An arm presses a wheel on the coil's outer wrap, 570 mm from the arm's shaft. An air cylinder turns that shaft through a lever, which you are to design.

Datum is the shaft's axis. The lever sits on a steel hub of 95 mm outside diameter, 70 mm long, which is keyed to the shaft and has to become one piece with it. The cylinder's rear pin is 591 mm to the side and 161 mm up. From pin to pin the cylinder measures 470 mm shut, and its stroke is 175 mm. Its fork has a gap of 20.4 mm and a 16 mm pin.

The arm swings through 38.7°, during which the lever goes from 61 to 100° above the horizontal, measured from the cylinder's side. The cylinder pulls with 2.3 kN to press the wheel down, where we want about 1 kN, and pushes with 2.5 kN to raise it. Indoors, two shifts. One for each of 60 machines a year.

The length decides whether the cylinder can do its job. Over 38.7° a lever of 262 mm moves its pin by 2 x 262 x sin 19.35° = 174 mm, just inside the stroke of 175. At 270 mm it would need 179. A shorter lever would only waste force: here the pull acts at about 250 mm and gives 2,270 x 0.25 / 0.57 = 1.0 kN at the wheel.

It is laser cut from 20 mm S235, which welds to the hub. Rolled plate can be up to about 1 mm thicker than its nominal size, and would then not enter the fork's gap of 20.4 mm. So after welding both faces are milled to 20 mm, within 40 mm of the pin's centre, which leaves 0.2 mm on each side in the fork. The small eye is reamed to 16 mm after welding, so that heat can't distort it.

The outline is two rounds and their tangents. The large one, 137 mm, leaves 21 mm of metal round the hub. Bending there is at most 2,513 x 262 / 41,700 mm³ = 16 MPa, so the fork sets the thickness, not strength. The small round, 40 mm, leaves 12 mm round the pin.

The part in build123d (millimetres):

```python
"""Arm lever."""

from math import acos, atan2, cos, degrees, dist, radians, sin
from build123d import *

PIN_D = 16
LEVER_L = 262
CUT = Mode.SUBTRACT


def span(size):
    return tuple(sorted(size)) if isinstance(size, tuple) else (-size / 2, size / 2)


def polar(r, angle, about=(0, 0)):
    return about[0] + r * cos(radians(angle)), about[1] + r * sin(radians(angle))


def heading(a, b):
    return degrees(atan2(b[1] - a[1], b[0] - a[0]))


def across(axis, size):
    """The sketch plane at the start of a span, for Y at its end, and the span's length."""
    low, high = span(size)
    return {"X": Plane.YZ.offset(low), "Y": Plane.XZ.offset(-high), "Z": Plane.XY.offset(low)}[axis], high - low


def boss(d, size, at=((0, 0),), axis="Z", mode=Mode.ADD):
    plane, length = across(axis, size)
    with Locations(*[plane.location * Pos(u, v, length / 2) for u, v in at]):
        Cylinder(d / 2, length, mode=mode)


def drill(d, size, at=((0, 0),), axis="Z"):
    boss(d, size, at, axis, CUT)


def lever(a, da, b, db, size, axis="Z", mode=Mode.ADD):
    """Two rounds and their tangents."""
    plane, length = across(axis, size)
    way, spread = heading(a, b), degrees(acos((da - db) / 2 / dist(a, b)))
    with BuildSketch(plane) as sketch:
        with BuildLine():
            first = ThreePointArc(*[polar(da / 2, way + turn, a) for turn in (spread, 180, -spread)])
            second = ThreePointArc(*[polar(db / 2, way + turn, b) for turn in (-spread, 0, spread)])
            Line(first @ 1, second @ 0)
            Line(second @ 1, first @ 0)
        make_face()
    extrude(sketch.sketch, length, dir=plane.z_dir, mode=mode)


length = LEVER_L
hub_d = 95

with BuildPart() as p:
    lever((0, 0), round(1.44 * hub_d), (0, length), 40, 20)
    drill(hub_d, 20)
    drill(PIN_D, 20, [(0, length)])

result = p.part
```
